A finger works a tiny switch inside a curved shell through this part. We need 30,000 a year, for indoor use.

- Datum: the shell's vertical axis. The hole's axis runs along y, 13.5 mm to the side of it.
- Shell: 2 mm thick. Its outside is a 32 mm radius arc turned about the axis, with the arc's centre at radius 20 mm and 15.6 mm above the hole's axis.
- Hole: 8.5 mm across. The outer face lies at y = 46.0 on the hole's axis, the inner face at 43.6.
- Switch: its plunger, 1.8 mm across, rests with its tip at y = 37.6 on the same axis and travels 0.2 mm inward. It must not be held pressed by tolerances, nor take a finger's full force.
- The part goes in from inside the shell and must not fall out.

The switch moves only 0.2 mm, so the gaps decide this part. A 2.4 mm plunger ends at y = 38.0, which leaves 0.4 mm of free play before it touches. The whole stroke is then 0.6 mm.

The face follows the shell's curve and stands about 0.7 mm proud along the stroke. When the switch bottoms, only 0.1 mm still stands out, so the shell takes much of the finger's push.

The stem is about 7.9 mm across in the 8.5 mm hole, loose enough not to bind. Behind the wall a 10.6 mm flange, 1 mm thick and curved like the shell's inside, keeps the button in. I mould it in PC-ABS and part the mould through the flange, so stem and plunger are drawn in opposite directions without slides.

CAD program (CadQuery, mm):

```python
"""Button."""

import math
import cadquery as cq

wall = 2.0
draft = 1.0
board_t = 1.2
belly_r, waist_z = 52, 35
bowl_round, ground_gap = 32, 3
low_board_z = 16.6
port_z = low_board_z + board_t + 1.6
button_x, button_d, button_play, switch_travel, switch_y = 13.5, 8, 0.4, 0.2, 35.2
button_travel = button_play + switch_travel
Y = cq.Vector(0, 1, 0)
slope = lambda angle=draft: math.tan(math.radians(angle))


def peg(at, way, d, length, taper=draft):
    """A round post or core pin, d across at its start, that grows by its draft along the way."""
    at = cq.Vector(*at)
    if taper:
        post = cq.Solid.makeCone(d / 2, d / 2 + length * slope(taper), length, at, way)
    else:
        post = cq.Solid.makeCylinder(d / 2, length, at, way)
    return cq.Workplane(obj=post)


def bowl_skin(inset=0):
    return (
        cq.Workplane("XZ")
        .moveTo(0, ground_gap + inset)
        .lineTo(belly_r - bowl_round, ground_gap + inset)
        .tangentArcPoint((belly_r - inset, waist_z), relative=False)
        .lineTo(0, waist_z)
        .close()
        .revolve(360, (0, 0), (0, 1))
    )


plunger_y = switch_y + 2.4

flange = peg((button_x, 34, port_z), Y, button_d + 2.6, 14, 0).intersect(bowl_skin(wall))

result = (
    peg((button_x, 34, port_z), Y, button_d + 0.1, 16, -0.5)
    .intersect(bowl_skin(-button_travel))
    .union(flange)
    .cut(bowl_skin(wall + 1))
    .union(peg((button_x, plunger_y + button_play, port_z), Y, 2.4, 5.8))
)
```
